- Job: guides the sliding stop pin of a robot's base axis, and backs the two crush tubes that catch a runaway.
- Datum: the pin's middle position, on the base's machined seat. x points to the base axis, 300 mm away; y runs along the slide; z is up.
- Pin: its shoe is 44 wide and 50 long, with a foot 58 wide and 10 high. It slides 55 mm each way in y and must not lift out.
- Crush tubes: 30 mm square, 80 long, with their undersides at seat level, from y = 80 to 160 at both ends. Each must stay put, and pushes outward with 80 kN.
- Seat: flat from about x = 3 inward, 312 long.
- Keep clear of the reducer flange, 250 mm in radius round the base axis from z = 23 up, and of the turning dog, whose underside is at z = 36.
- Workshop air and dust. 600 a year.

One bar has to guide the shoe and close the force of a crushed tube, so I mill it from 42CrMo4 flat bar, hardened and tempered to a yield of 900 MPa, and blacken it. Tempered bar of this thickness is usually sold with only 650 MPa, so the order must name the yield.

- A slot 44.2 wide and 320 long takes shoe and tubes in one line. From below, a groove 60 wide, 10.2 deep and 280 long holds the shoe's foot down. With a groove only 180 long, the rounded ends would stop the foot when a tube has given 6 mm, and the runaway would then meet solid steel. At 280 a tube has 56 mm to give, and the groove ends 3 mm short of the roll pin's hole.
- The bar is 380 long, so the slot leaves end walls of 30 mm. The screws hold only the side toward the base axis, so a wall stands out from there as a cantilever and sees up to 80,000 x 22.1 = 1,768 N m. On a 20 mm wall, with 2,133 mm³, that would be about 830 MPa; on 30 mm, with 4,800 mm³, it is 368 MPa.
- The drilled inner side bends with the walls, and sets the steel. At the outer screws it has 432 mm² and 4,660 mm³ left, so by itself it would see 80,000 / 432 + 80,000 x 42.3 / 4,660, about 910 MPa. The free outer side ties the wall to the far one, 74.3 mm away from the inner side's middle, and 10 kN in it already bring this down to 70,000 / 432 + (80,000 x 42.3 - 10,000 x 74.3) / 4,660, about 730 MPa. C45 yields at 300 to 370 MPa and would bend; the tempered 42CrMo4 holds.
- Height is 32 mm, which passes 4 mm under the dog.
- The side toward the reducer is waisted to x = 46, 254 mm from the base axis, so it clears the flange by 4 mm.
- Four M16 screws stand in one row at x = 42, over the seat, with sunk heads. As the push acts 42 mm to their side, each takes up to about 22 kN in shear.
- A 10 mm cross hole near each end takes a roll pin that keeps the tube in place.

CAD program (CadQuery, mm):

```python
"""J1 stop block."""

import cadquery as cq

EASY = 0.2
CLEAR = {3: 3.4, 4: 4.5, 5: 5.5, 6: 6.6, 8: 9, 10: 11, 12: 13.5, 16: 17.5, 20: 24}
SPOT = {4: 8, 5: 10, 6: 11, 8: 15, 10: 17.5, 12: 19, 16: 26, 20: 38}
STOP_SLIDE = 55
STOP_SHOE = dict(w=44, length=50, sole=58, t=10)
CRUSH_TUBE = dict(side=30, wall=3, length=80, pin=(10, 80), pin_at=68)
CRUSH_PINS = [(side * (STOP_SLIDE + STOP_SHOE["length"] / 2 + CRUSH_TUBE["pin_at"]), 0) for side in (1, -1)]
STOP_BLOCK = dict(outer=-42, waist=46, inner=60, length=380, h=32, r=16, sink=16.5)  # 42CrMo4, yield 900 MPa; the length leaves end walls of 30
STOP_SCREWS = [(42, y) for y in (-128, -100, 100, 128)]


def rounded(w, h, radius, depth):
    return cq.Workplane("XY").rect(w, h).extrude(depth).edges("|Z").fillet(radius)


STOP_RUN = 2 * STOP_SLIDE + STOP_SHOE["length"]
FOOT_RUN_ON = 60  # the groove for the shoe's foot runs on so far at each end, so that a crush tube can give 56
STOP_SLOTS = [
    ((STOP_SHOE["sole"] + 2, STOP_RUN + 2 * FOOT_RUN_ON, 11), STOP_SHOE["t"] + EASY),
    ((STOP_SHOE["w"] + EASY, STOP_RUN + 2 * CRUSH_TUBE["length"], 6), STOP_BLOCK["h"]),
]  # each with its depth from the underside


def stop_block_outline():
    """Its waist clears the J1 reducer."""
    b = STOP_BLOCK
    half = [(b["waist"], 56), (b["inner"], 86), (b["inner"], b["length"] / 2), (b["outer"], b["length"] / 2)]
    return half + [(x, -y) for x, y in half[::-1]]


b = STOP_BLOCK
block = cq.Workplane("XY").polyline(stop_block_outline()).close().extrude(b["h"]).edges("|Z").fillet(b["r"])
for size, depth in STOP_SLOTS:
    block = block.cut(rounded(*size, depth))

block = (
    block.copyWorkplane(cq.Workplane("XY", origin=(0, 0, b["h"])))
    .pushPoints(STOP_SCREWS)
    .cboreHole(CLEAR[16], SPOT[16], b["sink"])
)
block = (
    block.copyWorkplane(cq.Workplane("YZ", origin=(b["inner"], 0, CRUSH_TUBE["side"] / 2)))
    .pushPoints(CRUSH_PINS)
    .hole(CRUSH_TUBE["pin"][0])
)

result = block
```
